- Turns the rotation of a feed screw into travel of a saddle. Datum: the saddle's flat seat, 28 mm across.
- Saddle: a reamed 14 mm hole, square to the seat, its mouth chamfered 0.5 mm. It is 10 mm deep and then opens into a trough that must stay clear.
- Screw: trapezoidal 12 x 3, its axis 15 mm from the seat and parallel to it. It may lie slightly out of line with the slide.
- The nut runs in a window 38 mm wide and 172 mm long, and its contact with the window's ends stops the slide. At least 120 mm of travel is wanted.
- The machine table lies 33 mm from the seat.
- Load: 300 N along the screw, either way. Lost motion matters.
- Oiled now and then; 5,000 a year.

The nut must line itself up with the screw yet hardly rock. I make it a round post whose shank can swivel in the saddle. Grey iron runs well on an oiled steel screw, and a sand casting gives the stepped shape with little turning.

The post is 24 mm in diameter, which leaves 148 mm of travel, and 25 mm high plus a 0.5 mm cast seam, well clear of the table. The shank is 13.98 mm for a slip fit and 9.5 mm long, so it stops short of the trough. The shoulder takes the seat squarely. At the shank's root, 300 x 15 / 269 = 17 MPa.

The thread runs crosswise, 15 mm above the shoulder. Countersinks of 17 mm at both mouths help the screw in and leave 16 mm of full thread, five turns. No fastener is needed: once the screw is through, the post can't lift out.

CAD program (FreeCAD, mm):

```python
"""Long nut."""

from math import radians, tan

import FreeCAD as App
import Part
from FreeCAD import Vector

DRAFT = 1.5
BREAK = 0.5
BASE_H = 36
LONG_AXIS = 18
PAD_H = 3
POST_D = 24
SEAM_W = 2
SEAM_H = 0.5
SHANK_D, SHANK_PLAY = 14, 0.02  # a slip fit in a reamed hole: the nut swivels into line with its screw, which keeps it in
LONG_NUT = (25, LONG_AXIS - PAD_H, 9.5, POST_D, 17)
FEED_D = 12
FEED_P = 3
THREAD_ANGLE = 30
CREST_GAP = 0.25
SLOPE = tan(radians(DRAFT))


def groove_sizes(d, pitch):
    """Diameter and width of the floor of a trapezoidal thread."""
    width = pitch / 2 - (pitch / 2 + 2 * CREST_GAP) * tan(radians(THREAD_ANGLE / 2))
    return d + 2 * CREST_GAP, width


def thread_groove(d, pitch, start, length):
    """A nut's right-hand groove along the z axis of "start"."""
    floor, width = groove_sizes(d, pitch)
    mouth = d - pitch - 1
    wide = width + abs(mouth - floor) * tan(radians(THREAD_ANGLE / 2))
    turns = round(length / pitch) + 3
    helix = Part.makeLongHelix(pitch, turns * pitch, d / 2, 0)
    profile = Part.makePolygon([
        Vector(floor / 2, 0, -width / 2),
        Vector(mouth / 2, 0, -wide / 2),
        Vector(mouth / 2, 0, wide / 2),
        Vector(floor / 2, 0, width / 2),
        Vector(floor / 2, 0, -width / 2),
    ])
    groove = Part.Wire(helix).makePipeShell([profile], True, True)
    groove.Placement = start * App.Placement(Vector(0, 0, -2 * pitch), App.Rotation(Vector(0, 0, 1), -90))
    return groove


height, axis, shank_l, length, sink = LONG_NUT
post, shank = POST_D / 2, (SHANK_D - SHANK_PLAY) / 2

# Shoulder and shank of the post. Origin: middle of the shoulder.
points = [(0, -shank_l), (shank - BREAK, -shank_l), (shank, BREAK - shank_l), (shank, 0),
          (post, 0), (post, BASE_H), (0, BASE_H), (0, -shank_l)]
outline = Part.makePolygon([Vector(x, 0, z) for x, z in points])
body = Part.Face(outline).revolve(Vector(0, 0, 0), Vector(0, 0, 1), 360)

# The seam of the casting's parting runs across the top.
edge = height - POST_D * SLOPE
points = [(0, height + SEAM_H), (SEAM_W / 2, height), (POST_D, edge), (POST_D, -POST_D),
          (-POST_D, -POST_D), (-POST_D, edge), (-SEAM_W / 2, height), (0, height + SEAM_H)]
outline = Part.makePolygon([Vector(-POST_D, y, z) for y, z in points])
top = Part.Face(outline).extrude(Vector(2 * POST_D, 0, 0))
body = body.common(top)

# The thread runs crosswise along y, countersunk at both ends.
bore = (FEED_D - FEED_P) / 2
straight = length / 2 - (sink / 2 - bore)
points = [(0, -length / 2), (-sink / 2, -length / 2), (-bore, -straight),
          (-bore, straight), (-sink / 2, length / 2), (0, length / 2), (0, -length / 2)]
outline = Part.makePolygon([Vector(x, y, axis) for x, y in points])
body = body.cut(Part.Face(outline).revolve(Vector(0, 0, axis), Vector(0, 1, 0), 360))

start = App.Placement(Vector(0, POST_D / 2, axis), App.Rotation(Vector(1, 0, 0), 90))
result = body.cut(thread_groove(FEED_D, FEED_P, start, POST_D))
Part.show(result)
```
